Two posts hold a crossbeam over the deck of a benchtop robot. We build 20 robots a year, so 40 posts, and one design should serve left and right.

Heights are from the deck. The beam's underside lies at 160. An M5 bolt comes up through the deck and another comes down through the beam, both on the post's axis, and each reaches 11 mm into the post. A bracket on the front face takes an M4 screw at 21. A corner piece on the inner face takes an M4 at 148. The right post also carries two M3 lead clips on its rear face, at 52 and 132. All of these sit on the middle of a face, and the fitter must be able to shift them up and down. The seats on deck and beam are 20 mm wide.

If the head jams, 49 N pushes the beam sideways at height 180, shared by both posts. The beam must end up parallel to the deck.

Screws on three faces, all adjustable in height, call for a slot on every side. A 20 x 20 slotted profile in 6063-T6 has that, and its symmetry makes left and right the same part.

Its 4.2 mm core is already the tapping size for M5. Both ends are tapped 14 mm deep, so bolts that enter 11 mm don't bottom.

Length and squareness decide whether the beam lies level. A saw cut isn't good enough for that, so the piece is sawn long and both ends are milled in one set-up, to 160 mm.

Half of 49 N at a height of 180 mm is 4.4 N m at the foot. Tipping about the edge, 10 mm from the axis, it pulls on the bolt with 440 N, well within an M5 in 11 mm of thread.

CAD program (CadQuery, mm):

```python
"""Upright."""

import cadquery as cq

GRID = 20  # slotted profile, series 5: 6 slot, 4.2 core
SLOT_MOUTH, SLOT_LIP, SLOT_WIDE, SLOT_DEEP = 6, 2, 12, 6
PROFILE_R, PROFILE_FILLET, CORE_D = 1, 0.4, 4.2
UPRIGHT_L = 160
UPRIGHT_THREAD = 14
THREAD_D = 5


def mirrored(half):
    """A half outline, and its image across the second axis."""
    return half + [(-x, y) for x, y in reversed(half)]


mouth, wide, flank = SLOT_MOUTH / 2, SLOT_WIDE / 2, SLOT_DEEP - (SLOT_WIDE - SLOT_MOUTH) / 2
t_slot = (
    cq.Workplane("XY", origin=(0, GRID / 2, 0))
    .polyline(mirrored([(mouth, 1), (mouth, -SLOT_LIP), (wide, -SLOT_LIP), (wide, -flank), (mouth, -SLOT_DEEP)]))
    .close()
    .extrude(UPRIGHT_L)
)

upright = cq.Workplane("XY").rect(GRID, GRID).extrude(UPRIGHT_L)
for angle in (0, 90, 180, 270):
    upright = upright.cut(t_slot.rotate((0, 0, 0), (0, 0, 1), angle))

corners = "(<X or >X) and (<Y or >Y)"
upright = upright.edges("|Z").edges(f"not ({corners})").fillet(PROFILE_FILLET)
upright = upright.edges("|Z").edges(corners).fillet(PROFILE_R)

# core bore, threaded at both ends
upright = upright.faces(">Z").workplane(origin=(0, 0, 0)).cboreHole(CORE_D, THREAD_D, UPRIGHT_THREAD)
upright = upright.faces("<Z").workplane(origin=(0, 0, 0)).hole(THREAD_D, UPRIGHT_THREAD)

result = upright
```
